A swinging leg presses this foot onto plastic strap, up to 20 mm wide, and the foot must bite into hard PET without slipping. Measured from its pivot, a 4 mm screw, the bare aluminium pad lies 7.2 mm below; the leg has two gaps for it, each 4 mm wide with their middles 9 mm apart, and a spring of 3 mm diameter pushes down midway between them, 6.3 mm ahead of the pivot. On the thinnest strap, 0.5 mm, it sees 4.9 kN down with 2 kN along the strap, and on thick strap the sideways share rises to 0.7 of the clamp. When the leg lifts, the foot tilts by up to 30 degrees; 20,000 are wanted each year.

Smooth steel on PET will not hold a sideways share of 0.7, so the sole is cut into sharp points: 60 degree grooves in both directions, 1.2 mm apart and 1 mm deep. It measures 20.2 by 19.5 mm, which covers the widest strap and spreads the bite over a dozen rows. Whether the points hold on hard PET needs a pull test.

Two lugs, 3.4 mm thick, stand in the leg's gaps with 0.3 mm on either side. With 5.3 kN in all they bear on the screw at about 195 MPa. A shallow seat in the top keeps the spring in place. Behind the points the heel is relieved, so it rolls clear of the pad as the foot lifts.

Lugs and plate come as one investment casting in 42CrMo4. The points are milled, because casting would round them, the pivot hole is drilled, and the foot is hardened.

The part in CadQuery (millimetres):

```python
"""Gripper foot."""

from math import acos, atan2, cos, degrees, hypot, radians, sin, tan
import cadquery as cq


def polar(r, angle, about=(0, 0)):
    return about[0] + r * cos(radians(angle)), about[1] + r * sin(radians(angle))


AXIS_H = 26.5
PAD_H = 10
LEG_PLATES = [(16.2, 21), (25, 30), (34, 37.5)]
THROW = 9.5
WEDGE = 12
LUG_R = 3.4
PIVOT = polar(THROW, 270 - WEDGE)
FOOT_FRONT, FOOT_BACK, FOOT_SIDES, FOOT_T = -12, 7.5, (17.1, 37.3), 3.5
FOOT_LOW = PAD_H - AXIS_H - PIVOT[1]
FOOT_TOP = FOOT_LOW + FOOT_T
GRIP_PITCH, GRIP_GROOVES, GRIP_END, GRIP_STOCK = 1.2, (13, 16), 2.5, 0.15  # 60 degree grooves across and along the foot leave sharp points
GRIP_DEPTH = GRIP_PITCH / 2 / tan(radians(30))
COIL_X = -6.3
COIL_D = 3
COIL_SEAT = 1
COIL_Z = sum(LEG_PLATES[1]) / 2
PIVOT_HOLE = 4.1


def belt(plane, *wheels):
    """The outline of a belt that runs anticlockwise round (x, y, r): r = 0 is a corner, r < 0 a hollow."""
    runs = []
    for a, b in zip(wheels, wheels[1:] + wheels[:1]):
        side = degrees(atan2(b[1] - a[1], b[0] - a[0]) - acos((a[2] - b[2]) / hypot(b[0] - a[0], b[1] - a[1])))
        runs.append((polar(a[2], side, a), polar(b[2], side, b)))
    outline = plane.moveTo(*runs[0][0])
    for (_, end), (onward, _) in zip(runs, runs[1:] + runs[:1]):
        outline = outline.lineTo(*end)
        if hypot(onward[0] - end[0], onward[1] - end[1]) > 1e-6:
            outline = outline.tangentArcPoint(onward, relative=False)
    return outline.close()


def grooves(plane, first, count):
    """The outline of a row of grooves, the first one centred on first."""
    last = first + (count - 1) * GRIP_PITCH
    points = [(first - 0.75 * GRIP_PITCH, FOOT_LOW - GRIP_DEPTH / 2)]
    for k in range(count):
        x = first + k * GRIP_PITCH
        points.append((x, FOOT_LOW + GRIP_DEPTH))
        if k < count - 1:
            points.append((x + GRIP_PITCH / 2, FOOT_LOW))
    points.append((last + 0.75 * GRIP_PITCH, FOOT_LOW - GRIP_DEPTH / 2))
    return plane.polyline(points).close()


foot = (
    cq.Workplane(origin=((FOOT_FRONT + FOOT_BACK) / 2, FOOT_LOW - GRIP_STOCK, sum(FOOT_SIDES) / 2))
    .box(FOOT_BACK - FOOT_FRONT, FOOT_T + GRIP_STOCK, FOOT_SIDES[1] - FOOT_SIDES[0], centered=(True, False, True))
    .edges("|Y")
    .fillet(1)
    .faces(">Y")
    .edges()
    .fillet(0.6)
)

# The heel is relieved, so that it rolls clear of the pad as the leg swings
heel = (
    cq.Workplane()
    .polyline([(GRIP_END - 1.2, FOOT_LOW - 0.3), (FOOT_BACK + 1, FOOT_LOW - 0.3), (FOOT_BACK + 1, FOOT_LOW + 1.4)])
    .close()
    .extrude(40)
)
foot = foot.cut(heel)

for (_, start), (end, _) in zip(LEG_PLATES, LEG_PLATES[1:]):
    lug = belt(
        cq.Workplane(origin=(0, 0, start + 0.3)),
        (5, FOOT_TOP, 0), (0, 0, LUG_R), (-6.5, 1.6, 1.2), (-10.5, FOOT_TOP, 0),
    ).extrude(end - start - 0.6)
    foot = foot.union(lug)

lug_roots = cq.selectors.BoxSelector(
    (FOOT_FRONT, FOOT_TOP - 0.01, LEG_PLATES[0][1]), (FOOT_BACK, FOOT_TOP + 0.01, LEG_PLATES[2][0])
)
foot = foot.edges("|X").edges(lug_roots).fillet(0.5)

coil_seat = (
    cq.Workplane("ZX", origin=(COIL_X, FOOT_TOP, COIL_Z))
    .circle(COIL_D / 2 + 0.2)
    .extrude(-COIL_SEAT)
)
foot = foot.cut(coil_seat)

across, along = GRIP_GROOVES
foot = (
    foot.cut(grooves(cq.Workplane(), FOOT_FRONT, across).extrude(40))
    .cut(cq.Workplane().circle(PIVOT_HOLE / 2).extrude(40))
    .cut(
        grooves(cq.Workplane("ZY"), sum(FOOT_SIDES) / 2 - (along - 1) / 2 * GRIP_PITCH, along)
        .extrude(20, both=True)
    )
)

result = foot
```
